- Upright that carries a touch screen and two side handles above a robot's deck. All cables run inside it.
- Datum: centre of its foot. The deck gives four M8 screws from below, 110 x 44 mm apart and reaching 22 mm in, and a 30 mm cable hole. The deck's front edge is 67 mm ahead.
- Top at 783 mm: two M8 screws, 110 mm apart and 22 mm behind centre, 18 mm deep.
- Handles, one per side: two 11.8 mm spigots at 540 and 730 mm, in 25 mm tube ends; their spacing may be 2 mm off. Inside, a 40 x 25 x 20 mm block slides onto each and is tightened by a screw from the rear, 39 mm off centre.
- Rear: a 98 x 266 mm button panel centred at 635 mm, with six M4 screws 82 mm apart in three rows of 120 mm pitch.
- 200 N along the robot at up to 730 mm. Indoor; 200 a year.

A hollow upright with screws in both ends suits an extrusion: 6063-T6, 146 x 70 mm with 3 mm walls. Four round ports in the section are tapped M8, 26 mm deep, so no blocks are welded in. 200 a year repay one simple die.

200 N at 730 mm bends the foot with 146 N m. The plain wall alone has a section modulus near 29,000 mm³, so that is about 5 MPa. The two rear screws, 57 mm from the front edge, hold about 1.3 kN each. The size comes from the port spacing and the panel, not from strength.

The handles' upper holes are 13 mm and place them. The lower ones are 16 mm, so the spacing may be 2 mm off, and the 25 mm tube ends hide them.

An opening of 58 x 240 mm at the rear lets the blocks and the fitter's fingers in, and the button panel covers it. Four 8 mm holes pass the driver to the blocks' screws. Six countersunk holes take rivet nuts, since 3 mm of aluminium holds an M4 thread poorly.

The model, in FreeCAD:

```python
"""Column."""

import FreeCAD as App
import Part
from FreeCAD import Vector

DECK_Z = 220
RIVET_HOLE, RIVET_SINK = 6, 7.4  # blind rivet nut M4, countersunk flush
COLUMN_W = 146
COLUMN_D = 70
COLUMN_R = 15
COLUMN_L = 783
COLUMN_WALL, PORTS, PORT_CORE, PORT_SLIT, PORT_D = 3, (110, 44), 6.8, 3.2, 14
HANDLE_SPAN = 190
HANDLE_Z = 855
SPIGOT_HOLES = (13, 16)  # the upper one places the handle; the lower one, hidden by the tube's end, lets its span be 2 off
GRUB_X = 39
GRUB_ACCESS = 8
HATCH = (58, 240, 10)
PANEL_PITCH = (82, 120)
SIDES = (1, -1)


def grid(dx, dy, at=(0, 0)):
    """Four corners of a hole pattern."""
    return [(at[0] + i * dx / 2, at[1] + j * dy / 2) for i in SIDES for j in SIDES]


def rounded_bar(width, depth, radius, length):
    """A bar along z with rounded corners, centred on the axis."""
    bar = Part.makeBox(width, depth, length, Vector(-width / 2, -depth / 2, 0))
    upright = [e for e in bar.Edges if e.BoundBox.ZLength > length / 2]
    return bar.makeFillet(radius, upright)


def at_port(shape, x, y):
    """Place a shape at a screw port, its +x towards the middle of the column."""
    turn = App.Rotation(Vector(0, 0, 1), -90 if y > 0 else 90)
    return shape.transformed(App.Placement(Vector(x, y, 0), turn).toMatrix())


def column_extrusion():
    """The extrusion, with four open screw ports at the core size of M8."""
    outer = rounded_bar(COLUMN_W, COLUMN_D, COLUMN_R, COLUMN_L)
    inner = rounded_bar(COLUMN_W - 2 * COLUMN_WALL, COLUMN_D - 2 * COLUMN_WALL, COLUMN_R - COLUMN_WALL, COLUMN_L)
    rib = (COLUMN_D - PORTS[1] - COLUMN_WALL) / 2
    port = Part.makeCylinder(PORT_D / 2, COLUMN_L).fuse(Part.makeBox(rib, 5, COLUMN_L, Vector(-rib, -2.5, 0)))
    core = Part.makeCylinder(PORT_CORE / 2, COLUMN_L).fuse(
        Part.makeBox(PORT_D, PORT_SLIT, COLUMN_L, Vector(0, -PORT_SLIT / 2, 0))
    )
    tube = outer.cut(inner).multiFuse([at_port(port, x, y) for x, y in grid(*PORTS)])
    return tube.cut([at_port(core, x, y) for x, y in grid(*PORTS)]).removeSplitter()


PORT_THREAD = 26

middle = HANDLE_Z - DECK_Z
column = column_extrusion()

cuts = []
for x, y in grid(*PORTS):
    for z in (0, COLUMN_L - PORT_THREAD):
        if z == 0 or y > 0:
            cuts.append(at_port(Part.makeCylinder(8 / 2, PORT_THREAD, Vector(0, 0, z)), x, y))
for s, d in zip(SIDES, SPIGOT_HOLES):
    cuts.append(
        Part.makeCylinder(d / 2, 2 * COLUMN_W, Vector(-COLUMN_W, 0, middle + s * HANDLE_SPAN / 2), Vector(1, 0, 0))
    )

# the opening for the buttons, and the driver's way to the handles' screws
inward = Vector(0, -1, 0)
hatch = rounded_bar(*HATCH, COLUMN_WALL)
hatch_place = App.Placement(Vector(0, COLUMN_D / 2, middle), App.Rotation(Vector(1, 0, 0), 90))
cuts.append(hatch.transformed(hatch_place.toMatrix()))
for x, z in grid(2 * GRUB_X, HANDLE_SPAN, (0, middle)):
    cuts.append(Part.makeCylinder(GRUB_ACCESS / 2, COLUMN_WALL, Vector(x, COLUMN_D / 2, z), inward))

for i in SIDES:
    for j in (-1, 0, 1):
        at = Vector(i * PANEL_PITCH[0] / 2, COLUMN_D / 2, middle + j * PANEL_PITCH[1])
        hole = Part.makeCylinder(RIVET_HOLE / 2, 2 * COLUMN_WALL, at, inward)
        sink = Part.makeCone(RIVET_SINK / 2, 0, RIVET_SINK / 2, at, inward)
        cuts.append(hole.fuse(sink))

result = column.cut(cuts).removeSplitter()
Part.show(result)
```
